A servo rotor needs spare metal at each end that can be drilled away to balance it, on a part that also closes the end of the magnet core. The ring goes on a shaft seat of 24.04 mm diameter, pushed along from one end; measured from the core's end face, the front ring has 2 mm before a shaft collar of 26 mm. Ten magnets of alternating polarity end at that face, between radii of 19.9 and 22.9 mm, and the stator's bore around them is 47 mm. It runs at 3000 rpm and 105 °C; 40,000 rings a year.

The ring lies close to the ends of ten alternating magnets. Steel there would bridge north to south and steal flux, so the ring is brass, which also drills cleanly.

Heat is the difficulty with brass: between 20 and 105 °C it outgrows the steel shaft by about 24 x 9e-6 x 85 = 0.02 mm. The bore is therefore 23.97 H7, nominally 0.07 mm tight, and the ring still grips on a hot rotor.

It is 2 mm thick to fill the space before the collar. At 43 mm across, it puts the metal to be drilled far out, where a small hole corrects most, and stays 2 mm clear of the stator's bore.

Rings are turned from tube and parted off. One face has 0.3 mm chamfers inside and out; that face leads onto the shaft.

The model, in CadQuery:

```python
"""Balance ring. Closes the rotor stack and is drilled when the rotor is balanced"""

import cadquery as cq

CORE_BORE = 24
BALANCE_D = 43
BALANCE_T = 2
CORE_PRESS, BALANCE_PRESS = 0.04, 0.07  # interference on the diameter

CORE_SEAT_R = (CORE_BORE + CORE_PRESS) / 2
BALANCE_OUTSIDE = [(BALANCE_D / 2 - 0.3, BALANCE_T), (BALANCE_D / 2, BALANCE_T - 0.3), (BALANCE_D / 2, 0)]
BALANCE_BORE_R = CORE_SEAT_R - BALANCE_PRESS / 2
BALANCE_INSIDE = [(BALANCE_BORE_R + 0.3, BALANCE_T), (BALANCE_BORE_R, BALANCE_T - 0.3), (BALANCE_BORE_R, 0)]

ring = (
    cq.Workplane("XZ")
    .polyline([*BALANCE_OUTSIDE, *reversed(BALANCE_INSIDE)])
    .close()
    .revolve(360, (0, 0, 0), (0, 1, 0))
)

result = ring
```
